Right half of a camera dome on a toy car's roof, in plain view. Datum: centre of the lens's tilt axis; the lens looks to -x, y points right, z up, mm.

- Left half: meets at y 0; bosses with 1.6 holes at x 8.5, z -5 and 2.5.
- Lens drum: 12.6 wide, sweeps a radius of 11.6 in front, tilts 20 degrees each way. Its back is flat, 16 high, and stands 2 behind the axis. Its trunnion, 5.95 thick, reaches y 8.9 and carries a rubber ring of 1 mm cord, which must be squeezed by a quarter to hold the angle.
- Plinth: its top has a 27.9 hole, and its underside is at z -10.1. Rests for the dome at z -11.2, y 12.3 to 13.8, x -6.4 to 10.6.
- The electronics inside give off 0.9 W.
- 50 N from above or 30 N from the front may land on this half alone.
- 100,000 a year.

The drum's sweep and the plinth's hole leave little choice: the dome is 13.8 mm in radius with a 1.3 mm wall, which keeps 0.9 mm round the drum. It is a straight skirt with a round top, in ABS, which moulds with a high gloss.

The front has half of an upright slot, 10.6 mm wide overall and 18.7 high, for the lens at every tilt. Inside, a boss takes the trunnion in a 6.2 mm bore. Its face stands 0.75 mm from the drum, so the 1 mm ring is squeezed by a quarter.

A flange, 1.1 mm thick, fits between the plinth's top and the rests. The dome cannot lift out. The flange's draft keeps its underside 0.06 mm off the rest, so 50 N goes down through the skirt's foot alone, on 12 mm² of rest at 4 MPa. Two wells, 4.3 mm wide, sink the screw heads from outside, with 1.2 mm of floor under them. Three slots of 6 x 1.1 mm near the top let warm air out. A small crest runs along the top.

The model, in CadQuery:

```python
"""Dome right."""

import math
import cadquery as cq

SKIN = 1.2
DRAFT, FINE_DRAFT = 1, 0.6  # the trunnion's boss; flange, bore, wells and vents
CLEAR = 2.2
WELL_D = 4.4
PLAY = 0.2  # between two mouldings that run in each other
TILT_RING = 6
TILT_GAP = 0.75
DOME_CREST = [(-6, 11.6), (1.4, 12.9), (1.4, 14.6), (-6, 12.8)]
DOME_R = 13.8
DOME_WALL = 1.3
DOME_SKIRT = 11.2
DOME_SLOT_W = 10.6
DOME_SLOT_Z = (-8.4, 10.3)
DOME_SCREWS = [(8.5, -5), (8.5, 2.5)]  # on the right side
FLANGE_X, FLANGE_Y, FLANGE_T = (-6.8, 11), (7, 15.4), 1.1  # under the plinth's top
DRUM_W = 12.6
DOME_VENTS = (5.8, 8, 10.2)


def tan(degrees):
    return math.tan(math.radians(degrees))


def post(at, d, length, draft):
    """A round boss or hole from a point along y; it narrows along its way."""
    return cq.Workplane(
        obj=cq.Solid.makeCone(d / 2, d / 2 - length * tan(draft), length, cq.Vector(*at), cq.Vector(0, 1, 0))
    )


def dome_body(r, past=0, angle=360):
    """A bell about z, with the middle of its round top at the origin."""
    return (
        cq.Workplane("XZ")
        .moveTo(0, r)
        .lineTo(0, -DOME_SKIRT - past)
        .lineTo(r, -DOME_SKIRT - past)
        .lineTo(r, 0)
        .threePointArc((r * math.sqrt(0.5), r * math.sqrt(0.5)), (0, r))
        .close()
        .revolve(angle, (0, 0, 0), (0, 1, 0))
    )


def dome_slot():
    return (
        cq.Workplane("YZ", origin=(-3, 0, sum(DOME_SLOT_Z) / 2))
        .slot2D(DOME_SLOT_Z[1] - DOME_SLOT_Z[0], DOME_SLOT_W, 90)
        .extrude(-15)
    )


def dome_vent(z):
    """A rounded slot that widens outward, with the same corner radius all the way."""
    grow = 2 * DOME_R * tan(FINE_DRAFT)
    inner = cq.Sketch().rect(1.1, 6).vertices().fillet(0.4)
    outer = cq.Sketch().rect(1.1 + grow, 6 + grow).vertices().fillet(0.4)
    return (
        cq.Workplane("ZX", origin=(1, 3, z))
        .placeSketch(inner, outer.moved(cq.Location(cq.Vector(0, 0, DOME_R))))
        .loft(ruled=True)
    )


def dome_half():
    """The right half, without its screw bosses."""
    crest = cq.Sketch().polygon(DOME_CREST + DOME_CREST[:1]).vertices().fillet(0.45)
    flange = (
        cq.Workplane("ZX", origin=(sum(FLANGE_X) / 2, FLANGE_Y[0], FLANGE_T / 2 - DOME_SKIRT))
        .rect(FLANGE_T, FLANGE_X[1] - FLANGE_X[0])
        .extrude(FLANGE_Y[1] - FLANGE_Y[0], taper=FINE_DRAFT)
    )
    seat = DRUM_W / 2 + TILT_GAP
    depth = DOME_R - DOME_WALL - seat
    return (
        dome_body(DOME_R, angle=180)
        .union(cq.Workplane("XZ").placeSketch(crest).extrude(-0.9))
        .union(flange)
        .cut(dome_body(DOME_R - DOME_WALL, 1))
        .cut(dome_slot())
        .union(post((0, seat, 0), TILT_RING + 2.6, depth, -DRAFT))
        .cut(post((0, seat, 0), TILT_RING + PLAY, depth - 0.1, FINE_DRAFT))
    )


def make_dome_right():
    dome = dome_half()
    for x, z in DOME_SCREWS:
        well = post((x, 0, z), WELL_D + 1.9, DOME_R, -FINE_DRAFT)
        dome = dome.union(well.intersect(dome_body(DOME_R - 0.5)))
    for x, z in DOME_SCREWS:
        dome = dome.cut(post((x, SKIN, z), WELL_D - 0.1, DOME_R, -FINE_DRAFT))
        dome = dome.cut(cq.Workplane("ZX", origin=(x, 0, z)).circle(CLEAR / 2).extrude(SKIN))
    for z in DOME_VENTS:
        dome = dome.cut(dome_vent(z))
    return dome


result = make_dome_right()
```
